Draw the upper cover for a spraying drone's nose; it keeps rain and spray off the electronics and must look tidy from the front. Datum: aircraft centre at ground level; nose toward −y, z up.

- Lidar: 78 mm round at y −490, passing out at z 718.
- Four posts with M4 threads, tops at z 625: x ±112, y −366 and x ±52, y −425.
- Lower tray: meets the hood on a plane through y −300, z 532 that rises 7.5° toward the rear. Its edge will follow yours.
- Camera window: pane 74 × 129.5 × 2 mm, bonded inside a front face through y −566, z 497 that leans back 8°.
- Behind: frame beam from y −289, top at z 650; antenna posts, 47 mm, at x ±165, y −269; tank from y −244, its roof rising 15.6° toward the rear from z 684.
- Inside: electronics case up to z 601, x ±88; lidar bracket up to z 666; camera at y −525, up to z 577.
- Two status lights for 5 mm holes beside the window; eight blanking plugs for 7 mm holes, three under each light and one on each side of the head.

Sun, chemicals, −10 to 45 °C. 3,000 a year.

Years of sun decide the material: ASA keeps its colour and toughness outdoors. At 3,000 a year, injection moulding repays its tool and gives wells and openings in one shot.

The hood is a 2.5 mm shell made of three bodies that run together: broad shoulders over the electronics, a spine along the middle and a round head for the lidar. Flat facets with rounded edges stiffen the thin wall. The top opening clears the lidar by about 1.4 mm at its rim. Left open, that gap would let in rain that runs down the lidar's side and drips on the camera, so a strip of closed-cell EPDM foam, 2 mm thick and 6 mm high, is bonded inside the rim, flush with its top. The lidar squeezes it to 1.4 mm there; 3 mm foam would be squeezed to less than half, and could tear off as the hood is lowered over the lidar. The squeeze is only 0.6 mm, so the hood is centred on the lidar before its screws are tightened.

The screws sit deep, at z 625. Wells 9.6 mm wide at the floor open upward, so a driver reaches them from above and the tool draws them with the shell.

The front is flat for the window, with a frame raised by 1.5 mm. The back is cut open round the beam and antenna posts. The 5 mm holes for the lights are drilled afterwards, as are eight 7 mm holes for blanking plugs.

The model, in CadQuery:

```python
"""Nose hood."""

import math
import cadquery as cq

BOTH = (1, -1)
CLEAR = {3: 3.4, 4: 4.5, 5: 5.5, 6: 6.6}
WALL = 2.5  # moulded covers
ROOT_FILLET, RIB_FILLET, WELL_FILLET = 1.3, 1, 0.6  # inside corners of mouldings: at walls, at ribs, and round screw heads
ROOF_SLOPE = 0.28  # the tank's roof carries on from the hood's
HEAD_Y, RIM_AT, RIM_SLOPE, HOOD_UNDER = -490, (0, -300, 532), 7.5, 480
HEAD = [(93, 470), (90, 612, 60), (60, 658, 60), (47, 688, 60), (42.5, 718)]  # the rim clears the lidar by 1.4, which a bonded strip of 2 mm foam closes
FACE_AT, FACE_LEAN, WINDOW_HALF, WINDOW_TOP, FRAME_H = (0, -566, 497), 8, 29, 620, 1.5
CHEEK_X, CHEEK_SWEEP = 40, 0.3
HOOD_SCREWS, HOOD_SEAT = [(s * x, y) for s in BOTH for x, y in ((112, -366), (52, -425))], 625


def sin(angle):
    return math.sin(math.radians(angle))


def cos(angle):
    return math.cos(math.radians(angle))


def tan(angle):
    return math.tan(math.radians(angle))


def left_right(half):
    return [*half, *[(-p[0], *p[1:]) for p in half[::-1]]]


def shifted(corners, by):
    """The line that runs to the left of these corners."""
    points, out = [cq.Vector(*c[:2]) for c in corners], []
    for k, (p, c) in enumerate(zip(points, corners)):
        a, b = p - points[k - 1], points[(k + 1) % len(points)] - p
        a, b = (b if k == 0 else a), (a if k == len(points) - 1 else b)
        a, b = a.normalized(), b.normalized()
        q = p + cq.Vector(0, 0, 1).cross(a + b) * (by / (1 + a.dot(b)))
        out.append((q.x, q.y, max(c[2] - math.copysign(1, a.cross(b).z) * by, 0.3) if c[2:] and c[2] else 0))
    return out


def outline(work, corners):
    """A closed line on a workplane; a corner's third number is its radius."""
    points, bends = [cq.Vector(*c[:2]) for c in corners], []
    for k, (p, c) in enumerate(zip(points, corners)):
        a, b = (points[k - 1] - p).normalized(), (points[(k + 1) % len(points)] - p).normalized()
        r, half = c[2] if c[2:] else 0, a.getAngle(b) / 2
        if r:
            reach = r / math.tan(half)
            bends.append((p + a * reach, p + (a + b).normalized() * (r / math.sin(half) - r), p + b * reach))
        else:
            bends.append((p,))
    at = bends[0][0]
    work = work.moveTo(at.x, at.y)
    for bend in bends:
        if (bend[0] - at).Length > 1e-5:
            work = work.lineTo(bend[0].x, bend[0].y)
        if len(bend) == 3:
            work = work.threePointArc(bend[1], bend[2])
        at = bend[-1]
    return work.close()


def beyond(plane, offset=0, side=1):
    """All the room on one side of a plane."""
    return cq.Workplane(plane).workplane(offset=offset).rect(9000, 9000).extrude(side * 9000)


def cone(at, d, length, draft):
    """An upright cone that widens by its draft."""
    return cq.Workplane(obj=cq.Solid.makeCone(d / 2, d / 2 + length * tan(draft), length, cq.Vector(*at)))


def drill(place, d, depth):
    """A drill's room, from 1 mm outside its place."""
    r = d / 2
    bit = (
        cq.Workplane("XZ")
        .polyline([(0, 1), (0, 1 - depth - 0.6 * r), (r, 1 - depth), (r, 1)])
        .close()
        .revolve(360, (0, 0, 0), (0, 1, 0))
    )
    return cq.Workplane(obj=bit.val().moved(cq.Location(place)))


def faceted(facets, wall, radius):
    """A convex body, the same on both sides of x = 0, behind its facets (a point, the outward normal), with rounded edges."""
    body = cq.Workplane("XY").box(3000, 3000, 3000)
    for (x, y, z), (a, b, c) in facets:
        for s in BOTH if a else (1,):
            body = body.cut(beyond(cq.Plane(origin=(s * x, y, z), normal=(s * a, b, c)), -wall))
    return body.edges().fillet(radius - wall)


RIM = cq.Plane(origin=RIM_AT, xDir=(1, 0, 0), normal=(0, -sin(RIM_SLOPE), cos(RIM_SLOPE)))
FACE = cq.Plane(origin=FACE_AT, xDir=(1, 0, 0), normal=(0, -cos(FACE_LEAN), sin(FACE_LEAN)))


def middle(edge):
    return cq.Vertex.makeVertex(*edge.positionAt(0.5).toTuple())


def valleys(body, *parts):
    """The edges above the underside where the parts of a body meet, which are edges of none of them."""
    old = cq.Compound.makeCompound([e for part in parts for e in part.edges().vals()])
    return body.edges().filter(lambda e: e.positionAt(0.5).z > HOOD_UNDER + 1 and middle(e).distance(old) > 0.01)


def cheek(s, x, z):
    """A place on the flat beside the window, facing out."""
    return cq.Plane(
        origin=(s * x, FACE_AT[1] + CHEEK_SWEEP * (x - CHEEK_X) + (z - FACE_AT[2]) * tan(FACE_LEAN), z),
        normal=(s * CHEEK_SWEEP, -1, tan(FACE_LEAN)),
    )


def hood_body(wall):
    under = ((0, 0, 440), (0, 0, -1))
    shoulders = faceted([under, ((202, 0, 532), (1, 0, 0.02)), ((190, -330, 532), (1, -0.6, 0.03)), ((190, -330, 532), (1, -0.96, 0.04)), ((130, -392, 532), (0.45, -1, 0.04)),
                         ((0, -416, 532), (0, -1, 0.03)), ((0, -270, 532), (0, 1, 0.03)), ((0, -300, 663), (0, -ROOF_SLOPE, 1))], wall, 7)
    spine = faceted([under, ((114, -385, 532), (1, -0.28, 0.05)), ((80, -490, 596), (1, -0.27, 0.85)), ((0, -490, 664), (0, -0.12, 1)),
                     ((0, -497, 532), (0, -1, 0.03)), ((0, -247, 660), (0, 1, 0.03))], wall, 9)
    line, top = shifted(HEAD, wall), HEAD[-1][1] + wall
    head = outline(
        cq.Workplane("YZ"),
        [(HEAD_Y, 450), *[(HEAD_Y + p[0], *p[1:]) for p in line[:-1]], (HEAD_Y + line[-1][0], top), (HEAD_Y, top)],
    ).revolve(360, (HEAD_Y, 0, 0), (HEAD_Y, 1, 0))
    head = head.cut(beyond(FACE, -wall))
    for s in BOTH:  # cheeks
        head = head.cut(beyond(cheek(s, CHEEK_X, FACE_AT[2]), -wall))

    spine, shoulders, head = [lobe.cut(beyond("XY", HOOD_UNDER, -1)) for lobe in (spine, shoulders, head)]
    lobes = spine.add(shoulders)
    return valleys(head.union(lobes), head, lobes).fillet(ROOT_FILLET + wall)


def hood_openings():
    """The window, and the room for the crossbeam and the antenna posts."""
    window = outline(
        cq.Workplane("XZ", origin=(0, -600, 0)),
        left_right([(WINDOW_HALF + 2, 470), (WINDOW_HALF - 1, WINDOW_TOP, 5)]),
    ).extrude(-65)
    back = (
        cq.Workplane("YZ")
        .polyline([(-302, 470), (-293, 660), (-288.5, 740), (-200, 740), (-200, 470)])
        .close()
        .extrude(250, both=True)
    )
    kept = cq.Workplane("XZ", origin=(0, -310, 0)).polyline(left_right([(96, 659), (101, 750)])).close().extrude(-120)
    return [window, back.cut(kept)]


STATUS_LIGHTS = [cheek(s, 54, 598) for s in BOTH]
HOOD_PLUGS = [*[cheek(s, 54, z) for s in BOTH for z in (548, 559, 570)],
              *[cq.Plane(origin=(75 * cos(a), HEAD_Y + 75 * sin(a), 635), normal=(46 * cos(a), 46 * sin(a), 30))
                for a in [s * 50 - 90 for s in BOTH]]]
HOOD_HOLES = [(p, d, 5) for d, places in ((5, STATUS_LIGHTS), (7, HOOD_PLUGS)) for p in places]


def nose_hood_moulding():
    room = hood_body(WALL)
    for x, y in HOOD_SCREWS:
        post = cone((x, y, HOOD_SEAT), 14, 60, 1.5)
        room = valleys(room.cut(post), room, post).fillet(RIB_FILLET)

    # raised frame of the window
    frame = outline(cq.Workplane(FACE), left_right([(38.5, -20), (36, 133, 9)]))
    foot = frame.val()
    hood = hood_body(0).union(frame.extrude(FRAME_H)).cut(beyond(RIM, 0, -1))
    hood = hood.edges().filter(lambda e: middle(e).distance(foot) < 0.01).fillet(RIB_FILLET)

    hood = hood.cut(room)
    for opening in hood_openings():
        hood = hood.cut(opening)
    for x, y in HOOD_SCREWS:
        # the room for a screw's head: it widens from its rounded floor
        well = cone((x, y, HOOD_SEAT + WALL), 9.6, 60, 1.5).edges("<Z").fillet(WELL_FILLET)
        hood = hood.cut(well)
        hood = hood.cut(cq.Workplane("XY", origin=(x, y, HOOD_SEAT)).circle(CLEAR[4] / 2).extrude(WALL))
    return hood


hood = nose_hood_moulding()
for place, d, depth in HOOD_HOLES:
    hood = hood.cut(drill(place, d, depth))

result = hood
```
